- Base of a wafer dryer's rotor: it joins the drive flange to the cage that carries a cassette. 200 a year.
- Datum: spin axis and the flange's face; y points to the cassette's feet.
- Flange: 204 mm across, 35 mm h6 spigot, 1/4 inch bolts at 94 mm radius on the x and y axes.
- Seven 12 mm steel rods stand at (±49.2, 54.9), (±74, 26.5), (±76.8, −23.5) and (0, −78.5). Each brings up to 610 N outward and 15 N m.
- Two 10 mm steel cores stand at (±34.5, −58.0), each bringing 335 N and 10 N m. A 12.7 mm plastic sleeve round each must sit flat on the plate.
- For balance, about 900 g mm must come off the +y side, clear of the flange.
- Passes a 248 mm opening; at most 2.5 kg.
- 2,600 rpm; water with traces of acid, 20 to 80 °C; no pocket may hold water.

The traces of acid call for 316L, and welding the rods in leaves no open joint. The plate is a laser-cut disc, turned and drilled, with its flat-floored seats and counterbores milled.

At 245 mm it clears the opening by 1.5 mm a side. At 6 mm thick it weighs about 2.2 kg; 8 mm would bring 2.9 kg.

Rods and cores stand in blind seats 4 mm deep. The floors set their heights, and a weld round each foot shuts the seat. Each core's seat has a 60° groove, 13 mm wide at the top, so that its weld can be dressed flush for the sleeve.

Two counterbores in the back, 16 mm wide and 3.2 mm deep, lie at 111 mm radius, 35° either side of +y. Each removes 4.82 g, so together they take off 2 × 4.82 × 111 × cos 35° = 877 g mm. They start at 103 mm radius, just outside the flange, and have R2 corners that drain.

The 35 mm pilot centres the plate, and 7 mm holes clear the bolts.

The part in OpenSCAD (millimetres):

```openscad
// Drive plate.

$fn = 96;

WAFER_D = 125;  // SEMI M1 wafer
WAFER_OFFSET = 3;  // off the axis, so that speed presses the wafers into their slots
WAFER_GAP = 1.25;  // from wafer edge to sleeve at rest
CASSETTE_W = 152.4;  // assumed over the top flanges of a SEMI E1 type 125 mm cassette
CASSETTE_PLAY = 1.2;  // outlasts the scatter of welding and of the moulded cassette
CASSETTE_WALL = 3;  // assumed between the wafers' edges and the support rods; a rotor takes one model of cassette only
PLATE_D = 245;
PLATE_T = 6;
RIM_R = 1;  // on the plate's rims
EDGE = 0.4;  // chamfer on the pilot bore
PILOT_D = 35;  // H7 as polished, for a spigot on the dryer's four-bolt drive flange
BOLT_D = 7;  // clear for the flange's 1/4 inch bolts
BOLT_CIRCLE = 188;
BOLTS = 4;
SEAT_DEPTH = 4;  // blind seats set the heights of rods and cores, and are sealed by the weld round each foot
SEAT_PLAY = 0.1;
PREP_D = 13;  // groove round each core, which its weld fills flush for the sleeve to stand on
PREP_ANGLE = 60;
RELIEF_D = 16;  // counterbores, sized for balance
RELIEF_DEPTH = 3.2;
RELIEF_R = 2;
PLATE_RELIEF_R = 111;  // in the plate's back, outside the dryer's flange
PLATE_RELIEF_ANGLES = [-35, 35];  // from +y
PLATE_RELIEFS = [for (a = PLATE_RELIEF_ANGLES) PLATE_RELIEF_R * [sin(a), cos(a)]];
ROD_D = 12;  // solid, so that they trap no water
SUPPORT_R = WAFER_D / 2 + CASSETTE_WALL + ROD_D / 2;  // about the wafers' centre
SUPPORT_ANGLE = 43.5;
SUPPORT_X = SUPPORT_R * sin(SUPPORT_ANGLE);
SUPPORT_Y = WAFER_OFFSET + SUPPORT_R * cos(SUPPORT_ANGLE);
SIDE_X = 74;
SIDE_Y = 26.5;
LEDGE_X = (CASSETTE_W + CASSETTE_PLAY) / 2;
LEDGE_Y = -23.5;
TOP_Y = -78.5;
SLEEVE_D = 12.7;
ROOT_D = 10;
RETAINER_R = WAFER_D / 2 + WAFER_GAP + SLEEVE_D / 2;  // about the wafers' centre
RETAINER_ANGLE = 29.5;
RETAINER_X = RETAINER_R * sin(RETAINER_ANGLE);
RETAINER_Y = WAFER_OFFSET - RETAINER_R * cos(RETAINER_ANGLE);
GUIDES = [[-SUPPORT_X, SUPPORT_Y], [SUPPORT_X, SUPPORT_Y], [-SIDE_X, SIDE_Y], [SIDE_X, SIDE_Y]];
LEDGES = [[-LEDGE_X, LEDGE_Y], [LEDGE_X, LEDGE_Y]];
SEATS = concat(GUIDES, LEDGES, [[0, TOP_Y]]);
RETAINERS = [[-RETAINER_X, RETAINER_Y], [RETAINER_X, RETAINER_Y]];

eps = 0.01;  // overlap of cutters

module relief() {
    rotate_extrude()
        intersection() {
            offset(r = RELIEF_R, $fn = 48)
                offset(delta = -RELIEF_R)
                    square([RELIEF_D, 2 * RELIEF_DEPTH], center = true);
            translate([0, -eps])
                square([RELIEF_D, RELIEF_DEPTH + 2 * eps]);
        }
}

module blank() {
    rotate_extrude($fn = 240)
        intersection() {
            offset(r = RIM_R, $fn = 32)
                offset(delta = -RIM_R)
                    translate([-PLATE_D / 2, 0])
                        square([PLATE_D, PLATE_T]);
            translate([0, -eps])
                square([PLATE_D, PLATE_T + 2 * eps]);
        }
}

// bore with a chamfer at both ends
module pilot() {
    r = PILOT_D / 2;
    rotate_extrude()
        polygon([
            [0, -eps], [r + EDGE + eps, -eps], [r, EDGE],
            [r, PLATE_T - EDGE], [r + EDGE + eps, PLATE_T + eps], [0, PLATE_T + eps]
        ]);
}

module seat(d) {
    translate([0, 0, PLATE_T - SEAT_DEPTH])
        cylinder(d = d + SEAT_PLAY, h = SEAT_DEPTH + eps);
}

module prep() {
    slope = tan(PREP_ANGLE / 2);
    translate([0, 0, PLATE_T - SEAT_DEPTH])
        cylinder(r1 = PREP_D / 2 - SEAT_DEPTH * slope,
                 r2 = PREP_D / 2 + eps * slope,
                 h = SEAT_DEPTH + eps);
}

module plate() {
    difference() {
        blank();
        pilot();
        for (i = [0 : BOLTS - 1])
            rotate([0, 0, i * 360 / BOLTS])
                translate([BOLT_CIRCLE / 2, 0, -eps])
                    cylinder(d = BOLT_D, h = PLATE_T + 2 * eps);
        for (p = SEATS)
            translate(p) seat(ROD_D);
        for (p = RETAINERS)
            translate(p) {
                seat(ROOT_D);
                prep();
            }
        for (p = PLATE_RELIEFS)
            translate(p) relief();
    }
}

plate();
```
